An indoor electrical enclosure needs 20,000 side walls a year, one left and one right in each box. The same piece should serve both. Positions are from the wall's outer face and the front plane of the box.

Requirements:
- Fit between roof and bottom, whose inner faces are 618.5 mm apart, and be welded to them at the corners. Both have a 14 mm rim in front and, 16 behind the front, a lip that ends 21 in from their own outer faces. The bottom also has a 16 mm flange in front of the back panel. This wall must meet them at the corners without overlap.
- Take the back panel, its inner face 116.7 behind the front, on eight 3.2 mm rivets at 60 pitch, centred in height and 9 in from the outer face.
- Frame a flush door whose edge is 16.4 in. On the lock side, the door's flange must stop against this wall 16 behind the front.
- Give the lock's cam something to hook behind. The cam lies 17.6 to 19.9 behind the front and its tip comes to 3.4 from the outer face.
- On the hinge side, take 315 N from the open door's face against the front edge.

Door and lock decide the front of this wall. A 14 mm rim leaves a 2.4 mm gap to the door. Behind it a return goes back 16 mm to a lip, which the door's flange meets. The lip is 0.76 thick, so its rear face is at 16.76 and the cam passes with 0.8 mm of play. It ends 21 mm in from the outer face, so the cam's tip reaches 17.6 mm past its edge.

The piece is roll-formed in 0.76 mm DC01, since the channel behind the rim is too narrow for an ordinary brake punch, then powder coated with the welded body. A 16 mm rear flange takes the rivets in 3.4 mm holes.

The ends are mitred, and notched at the bends so that only the flat web reaches roof and bottom. Everything is symmetrical about mid-height, so one piece serves left and right. The 315 N from the open door may start to set the rim; that needs a test.

The model, in build123d:

```python
"""Side."""

from build123d import *

DEPTH = 120
HEIGHT = 620
T = 0.76
BEND = 2 * T  # outside radius; the inside radius is one thickness throughout
MID = T / 2
SEAM = 0.2  # each edge stands this far back from a mitre
RIM, RECESS, LIP = 14, 16, 7
PAD_H = 2.5
BACK_Y = DEPTH - PAD_H - T
BACK_FLANGE = 16
SIDE_LENGTH = HEIGHT - 2 * T
RIVET_HOLE = 3.4
RIVET_INSET = 9
RIVET_PITCH = 60
RIVETS_A_SIDE = 8
SIDE_RIVETS = [(n - (RIVETS_A_SIDE - 1) / 2) * RIVET_PITCH for n in range(RIVETS_A_SIDE)]


def wall_line(depth):
    """Middle line of a wall: lip, return, rim, web and back flange."""
    return [(RECESS + MID, RIM + LIP), (RECESS + MID, RIM - MID), (MID, RIM - MID), (MID, MID),
            (depth - MID, MID), (depth - MID, BACK_FLANGE)]


def sheet_section(line, t=T):
    """The section of a bent sheet about its middle line."""
    with BuildSketch() as section:
        with BuildLine():
            FilletPolyline(*line, radius=1.5 * t)
        trace(line_width=t)
    return section.sketch


def wall(span, length, depth, rivets):
    """A wall along x, outer face on z = 0, mitred for a box of that span."""
    end, mitre = span / 2, span / 2 - SEAM
    with BuildPart() as piece:
        with BuildSketch(Plane.YZ):
            add(sheet_section(wall_line(depth)))
        extrude(amount=length / 2, both=True)
        with BuildSketch(Plane.XZ):  # rim and lip are mitred, the return ends square
            Polygon((end, BEND), (end, RIM + LIP), (mitre - RIM - LIP, RIM + LIP), (mitre - RIM - T, RIM + T),
                    (mitre - RIM, RIM), (mitre - RIM, RIM - T), (mitre - RIM + BEND, RIM - BEND),
                    (mitre - BEND, BEND), align=None)
            mirror(about=Plane.YZ)
        extrude(amount=-(RECESS + T), mode=Mode.SUBTRACT)
        with BuildSketch(Plane.XZ.offset(-depth)):
            if depth == BACK_Y:  # the flanges before the back meet in mitres
                Polygon((end, BEND), (end, BACK_FLANGE), (mitre - BACK_FLANGE, BACK_FLANGE), (mitre - BEND, BEND), align=None)
                mirror(about=Plane.YZ)
            with Locations(*[(x, RIVET_INSET) for x in rivets]):
                Circle(RIVET_HOLE / 2)
        extrude(amount=T, mode=Mode.SUBTRACT)
    return piece.part


with BuildPart() as side:
    add(wall(HEIGHT, SIDE_LENGTH, BACK_Y, SIDE_RIVETS))
    with Locations((0, BACK_Y / 2, 0)), GridLocations(HEIGHT, BACK_Y, 2, 2):  # its bends end at those of roof and bottom
        Box(2 * (BEND + SEAM), 2 * BEND, 2 * BEND, mode=Mode.SUBTRACT)

result = side.part
```
